We need 900 of these a year, three on every robot arm. Each holds a rubber block that grips the arm's cable harness, so that the moving loops beside it can't pull on the leads further in. The block stands on a flat pad of about 84 x 30 mm (the two on the lower arm are machined, the one on the turret is left as cast); it is 44 mm wide and 42.6 mm high, with 24.4 mm between the lips at its two ends, and it must be squeezed by about 0.6 mm in height to grip. The pad has two M5 threads 66 mm apart, one on each side of the block. The place is indoors and dusty, and the harness tugs at every move.

A strap bent to a hat shape does the whole job in one piece: two feet for the screws and a bridge over the block. It is 1.5 mm DC01, laser-cut, formed over a mandrel and zinc-plated. Neither the load nor 900 a year calls for a press tool.

Inside it measures 44 x 42 mm. The block is 0.6 mm higher, so driving the screws down until the feet touch the pad gives the right squeeze every time, with nothing to judge by feel. The strap is 24 mm wide and drops between the block's lips with 0.2 mm to spare at each, so the harness can't draw the block out endways.

The feet reach 80 mm overall. With 5.5 mm holes at 66 mm, the M5 heads sit flat, clear of the R 1.5 bends, and 4 mm of metal is left outside each hole.

CAD program (CadQuery, mm):

```python
"""Harness clamp."""

import cadquery as cq

clamp_screws, clamp_wide, clamp_inside, clamp_long, clamp_thick, clamp_bend = 66, 24, (44, 42), 80, 1.5, 1.5
screw_clearance = 5.5  # M5

clamp_half = clamp_inside[0] / 2 + clamp_thick
clamp_outline = [(clamp_long / 2, clamp_thick), (clamp_half, clamp_thick), (clamp_half, clamp_inside[1] + clamp_thick),
                 (-clamp_half, clamp_inside[1] + clamp_thick), (-clamp_half, clamp_thick), (-clamp_long / 2, clamp_thick)]
clamp_inner = [(-clamp_long / 2, 0), (-clamp_inside[0] / 2, 0), (-clamp_inside[0] / 2, clamp_inside[1]),
               (clamp_inside[0] / 2, clamp_inside[1]), (clamp_inside[0] / 2, 0), (clamp_long / 2, 0)]

clamp = (
    cq.Workplane("XZ")
    .polyline(clamp_outline + clamp_inner)
    .close()
    .extrude(clamp_wide / 2, both=True)
    # inside of the bends, then outside
    .edges("|Y and (not (<Z or >Z or <X or >X))")
    .fillet(clamp_bend)
    .edges("|Y and (<Z or >Z) and (not (<X or >X))")
    .fillet(clamp_bend + clamp_thick)
)

# screws
clamp = (
    clamp.copyWorkplane(cq.Workplane("XY", origin=(0, 0, clamp_thick)))
    .rarray(clamp_screws, 1, 2, 1)
    .hole(screw_clearance)
)

result = clamp
```
